A hand riveter's lever must spring open by itself after each squeeze. Positions are from the lever's pivot, with the lever 12.5 degrees short of shut; from there it can open by another 20.5 degrees.

- The frame's upright web has its inner face 24 mm in front of the pivot. Along its centre line stand 9 mm collars with screw ends, up to 7.5 mm proud.
- The lever is a channel, 18.6 mm wide inside; from 55 mm down its length it narrows, to 17.9 mm at 66 mm. Its inside corners have a 3.2 mm radius. Its web's inner face passes 11.2 mm behind the pivot and leans 19 degrees, its lower end to the rear.
- A 4.9 mm pin crosses the lever 11 mm behind and 26 mm below the pivot. The spring hangs on it.

The moment about the pivot should be at least 600 N mm with the lever open and at most 2,000 N mm shut. Expect 40,000 squeezes, in dust and some damp. 100,000 springs a year.

A torsion spring fits between the two webs, with its coil round the pin and one leg on each. I coil it from 2.2 mm spring wire, with about 6.1 turns at 17.6 mm mean diameter and the legs 128 degrees apart. Wound up into the stated position it has 6.4 turns at 17 mm, with the legs 48 degrees apart, and is 16.9 mm wide, inside the lever's 18.6 mm. The legs leave from opposite ends of the coil, 7.3 mm either side of the centre line, so they pass beside the collars.

The legs are 36 mm long to the lever and 57 mm to the frame. The spring gives about 11 N mm per degree. Wound up by 80 degrees in the stated position, that is 890 N mm in the coil, or 850 MPa in the wire. The frame's leg then presses with 18 N, 78 mm below the pivot: about 1,400 N mm. At the ends of the swing I estimate 860 and 1,730 N mm, to be measured.

Squeezing winds the coil tighter; its 14.8 mm inside leaves the pin ample room. It is stress relieved, blackened and oiled.

CAD program (CadQuery, mm):

```python
"""Opening spring, drawn as it sits in the brief's position, wound up by 80 degrees: this is not the free shape to coil.
The coil lies about z and starts at z = 0 with the lever's leg, which comes in along +y.
The places worked out first are the product's: y back from the front of the frame's web, z up, the pivot at y = 26, z = 218.5."""

import cadquery as cq
from math import acos, atan2, cos, degrees, radians, sin, sqrt

SHEET = 2
NOSE_Z, ARM, PIVOT_Y = 232.5, 14, 26
PIVOT_Z = NOSE_Z - ARM
RIVET_D = 5
RIVET_AT = (2, -28)
LEAN = 19
LEVER_PLACE = cq.Location((0, PIVOT_Y, PIVOT_Z), (1, 0, 0), LEAN)
LEVER_SHEET = 1.8
LEVER_BACK = 13
COIL_R = 8.5
COIL_WIRE = 2.2
COIL_PITCH = 2.3
COIL_TURNS = 6
COIL_HANG, COIL_SIDE = COIL_R - (COIL_WIRE + RIVET_D) / 2, radians(55)  # its legs pull the coil forward and down against its pin
BODY_LEG_Z, LEVER_LEG_Z, LEG_LIFT = 140, -66, 0.8  # the lever's leg lies in its inside corner


def on_lever(y, z):
    """Where a point of the lever lies in the product."""
    return cq.Vector((LEVER_PLACE * cq.Location((0, y, z))).toTuple()[0])


def spring_leg(tip, side):
    """A leg from the coil to its tip: its length, and the angle round the coil, from +y, at which it leaves."""
    reach = tip - COIL_AT
    return sqrt(reach.Length ** 2 - COIL_R ** 2), degrees(atan2(reach.z, reach.y) + side * acos(COIL_R / reach.Length))


COIL_AT = on_lever(RIVET_AT[0] - COIL_HANG * sin(COIL_SIDE), RIVET_AT[1] - COIL_HANG * cos(COIL_SIDE))
BODY_TIP, LEVER_TIP = cq.Vector(0, SHEET + COIL_WIRE / 2, BODY_LEG_Z), on_lever(LEVER_BACK - LEVER_SHEET - COIL_WIRE / 2 - LEG_LIFT, LEVER_LEG_Z)
(LEVER_LEG, COIL_START), (BODY_LEG, COIL_END) = spring_leg(LEVER_TIP, 1), spring_leg(BODY_TIP, -1)
COIL_WRAP = 360 * COIL_TURNS + (COIL_END - COIL_START) % 360
COIL_L = COIL_PITCH * COIL_WRAP / 360

coil = cq.Wire.makeHelix(COIL_PITCH, COIL_L, COIL_R)
spring = (
    cq.Workplane("XZ")
    .center(COIL_R, 0)
    .circle(COIL_WIRE / 2)
    .sweep(coil, isFrenet=True)
)
ends = spring.faces("<Z").val(), spring.faces(">Z").val()
for end, length in zip(ends, (LEVER_LEG, BODY_LEG)):
    leg = cq.Solid.extrudeLinear(end, end.normalAt() * length)
    spring = spring.union(cq.Workplane(obj=leg))

result = spring
```
